On each side of a robot a mast carries the pulley of a lifting cord. The pulley sits inboard of the mast, so a hard pull tilts the mast inwards. This strut steadies the mast's foot from a bracket on the outer chassis rail.

Datum: the mast's outer face, and the top of the base plate on which the mast stands.
- Mast: 25 mm square aluminium tube.
- Bracket: a 3 mm upright aluminium leg, 101 mm outboard, its top 12 mm above the datum. It overlaps the mast's width by 19 mm.
- A guard sheet hangs over the strut, 13 mm above the datum.
- Cables pass underneath, beyond the base plate.
- Load: 11 N m of tilt at winch stall; count on no help from the base plate.
- Permanent joint at both ends.
- Two a year.

The tilt bends this strut in the vertical plane, so height is worth more than width. Height is capped by the guard at 13 mm; I take 12, which also brings the top level with the bracket's leg. Flat bar of 6061-T6, 10 mm wide and 101 mm long, fills the gap face to face and is welded at both ends.

The worst section is at the mast. There 11 N m on 10 x 12² / 6 = 240 mm³ gives 46 MPa. Welded 6061 keeps a yield of only about 110 MPa beside the seam, so the margin is 2.4, with no help from the base plate. A bar 5 mm wide would have 120 mm³ and 92 MPa, a margin of only 1.2. That is too little for a welded joint that every winch stall loads.

At 10 mm wide the bar still fits within the 19 mm that mast and bracket share; set in the middle of them, it leaves 4.5 mm on each side for the weld. Sawn ends and tumbled edges finish it before welding and paint.

The part in OpenSCAD (millimetres):

```openscad
// Narrow outrigger: the strut, drawn about its own middle.
//
// y runs from mast to bracket, z up; the brief's datum lies at y = -50.5, z = -6.

$fn = 96;

WIDTH = 900;
TUBE = 25;
PANEL = 3;
SIGN = 2;
FRAME_Y = WIDTH / 2 - PANEL - SIGN;
MAST_Y = 309.5;
OUTRIGGER_H = 12;
FOOT = [72, 22, 18, 3];
FOOT_Y = FRAME_Y - FOOT[1];

NARROW_OUTRIGGER_Y = MAST_Y + TUBE / 2;
length = FOOT_Y - NARROW_OUTRIGGER_Y;
w = OUTRIGGER_H;
h = 10;  // width

cube([h, length, w], center = true);
```
